Design the arm that joins the hand grip of a grain mill to its shaft. Take the shaft's axis and the arm's inner face as datum. The shaft ends in a 7.9 mm square, its corners rounded to 9.96 mm, which starts at the inner face and is 15 mm long. The grip's axle stands parallel to the shaft, 180 mm away. It has an M8 stud, 19 mm long from its 12.4 mm shoulder; the shoulder bears on the arm's outer face and a 6.8 mm high nut on the inner face, clamped with 7.5 kN.

Milling takes up to 10 N m, and the arm must not rattle on the square at that. Against a jam a hand pushes 150 N, some 43 mm out from the arm. Users take the arm off for storage with one key. Hands touch it, in damp rooms. We make 2,000 a year.

C45 steel, milled from bright flat bar and zinc-plated against damp. The section is 18 × 10 mm. At the shaft's hole 150 N × 180 mm meets 10 × (18³ − 8³)/(6 × 18) = 493 mm³, or 55 MPa, which C45 bears easily. With 10 mm of arm and the 6.8 mm nut, the stud still shows 2.2 mm.

The square hole is broached to 8 mm, with 0.8 mm corner radii. That leaves 0.1 mm of play, which would rattle. So the nose reaches 10 mm past the axis and is tapped M6 for a set screw, which presses the square against the far side. At about 4 kN on a flat that reaches 3 mm from the middle, it resists 12 N m, and one key frees the arm.

The axle's hole is 8.4 mm, with its edge broken under the shoulder. The ends are round and the long edges have a 1 mm radius for the hands.

The part in CadQuery (millimetres):

```python
"""Crank arm."""

import cadquery as cq

BREAK = 0.3
CLEAR = {3: 3.4, 5: 5.5, 8: 8.4}
SQUARE, SQUARE_R = 8, 0.8  # the hole for the shaft's square, and the radius in its corners
CRANK_R = 180
ARM_W, ARM_T, ARM_EDGE, ARM_NOSE = 18, 10, 1, 10  # the nose reaches this far past the shaft's axis
CRANK_M = 6
AXLE_M = 8

ARM_L = ARM_NOSE + CRANK_R + ARM_W / 2

square = cq.Workplane("XY").rect(SQUARE, SQUARE).extrude(ARM_T).edges("|Z").fillet(SQUARE_R)
crank_hole = cq.Workplane("YZ", origin=(-ARM_NOSE, 0, ARM_T / 2)).circle(CRANK_M / 2).extrude(ARM_NOSE)

arm = (
    cq.Workplane("XY")
    .center(ARM_L / 2 - ARM_NOSE, 0)
    .slot2D(ARM_L, ARM_W)
    .extrude(ARM_T)
    .faces("|Z")
    .edges()
    .fillet(ARM_EDGE)
    .cut(square)
    .cut(crank_hole)
    .faces(">Z")
    .workplane(origin=(CRANK_R, 0, ARM_T))
    .cskHole(CLEAR[AXLE_M], CLEAR[AXLE_M] + 2 * BREAK, 90)
)

result = arm
```
